Please draw the wheel that feeds the last pinion of a steering servo. Zero is the top of the output wheel beneath it, and the ceiling of its room is a steel thrust face at 3.05 mm.

It is driven by an 11-tooth pinion, module 0.4, 20°, profile shift +0.4, on an axis 9.0 mm away, with teeth from 0 to 2.9 mm. It must be fixed on a hardened steel pinion whose ground land is 5.535 mm across and ends at 2.9 mm; that land will be cut as long as your wheel is thick. On the other side, 10.5 mm away, turns a shaft collar 6.6 mm across.

At stall it carries 1.3 N m, and it turns at about 400 rpm in grease. Quantity: 3,000 yearly.

From the centre distance the pitch radius is 6.8 mm, so there are 34 teeth. The wheel gives back the pinion's shift with −0.4, which brings its tips to 14.0 mm across and leaves 0.2 mm to the shaft collar.

The face is 2.5 mm. It ends level with the pinion at 2.9 and starts 0.4 mm above the output wheel, which uses the room there is. Stall puts 1.3/0.0068 = 191 N on a tooth. That load rules out soft metals, so the wheel is 16MnCr5, turned, hobbed, case-hardened and ground.

I leave the web solid. At 2.5 mm there is little weight to save, and the rim stays stiff under the press fit. The bore is 5.50 mm, 0.035 mm tight on the land, ground after hardening and bevelled 0.1 mm on the underside, where the pinion enters.

The model, in CadQuery:

```python
"""Third wheel. Its underside is at z = 0, which is 0.4 mm above the brief's zero."""

from math import acos, cos, pi, radians, sin, tan
import cadquery as cq


class Teeth:
    def __init__(self, module, count, shift, addendum=0.9, pressure=20):
        self.module = module
        self.count = count
        self.shift = shift
        self.addendum = addendum
        self.pressure = pressure

    @property
    def pitch(self):
        return self.module * self.count / 2

    @property
    def tip(self):
        return self.pitch + self.module * (self.addendum + self.shift)

    @property
    def root(self):
        return self.pitch - self.module * (1.25 - self.shift)


SHIFT = 0.4
WHEEL_3 = Teeth(0.4, 34, -SHIFT)
BACKLASH = 0.015  # off the teeth of each gear
WHEEL_3_FACE = 2.5
SEAT_3 = 5.5
EDGE = 0.1


def polar(radius, angle):
    return radius * cos(angle), radius * sin(angle)


def flank_angle(teeth, radius, thinner):
    """Half the angle that an involute tooth takes up at that radius."""
    pressure = radians(teeth.pressure)
    roll = acos(min(1, teeth.pitch * cos(pressure) / radius))
    thickness = teeth.module * (pi / 2 + 2 * teeth.shift * tan(pressure)) - thinner
    return thickness / (2 * teeth.pitch) + tan(pressure) - pressure - tan(roll) + roll


def gear_outline(teeth):
    """Involute teeth, the first of them on +x."""
    foot = teeth.pitch * cos(radians(teeth.pressure))
    radii, step = (foot, (foot + teeth.tip) / 2, teeth.tip), 2 * pi / teeth.count
    half = flank_angle(teeth, foot, BACKLASH)
    outline = cq.Workplane("XY").moveTo(*polar(teeth.root, -half))
    for middle in (step * k for k in range(teeth.count)):
        rising, falling = (
            [polar(r, middle + side * flank_angle(teeth, r, BACKLASH)) for r in radii]
            for side in (-1, 1)
        )
        outline = (
            outline.lineTo(*rising[0])
            .threePointArc(rising[1], rising[2])
            .threePointArc(polar(teeth.tip, middle), falling[2])
            .threePointArc(falling[1], falling[0])
            .lineTo(*polar(teeth.root, middle + half))
            .threePointArc(
                polar(teeth.root, middle + step / 2),
                polar(teeth.root, middle + step - half),
            )
        )
    return outline.close()


teeth = WHEEL_3
face = WHEEL_3_FACE
seat = SEAT_3

result = (
    gear_outline(teeth)
    .extrude(face)
    .faces(">Z")
    .workplane(origin=(0, 0, 0))
    .hole(seat)
    .edges(cq.selectors.NearestToPointSelector((0, 0, 0)))
    .chamfer(EDGE)
)
```
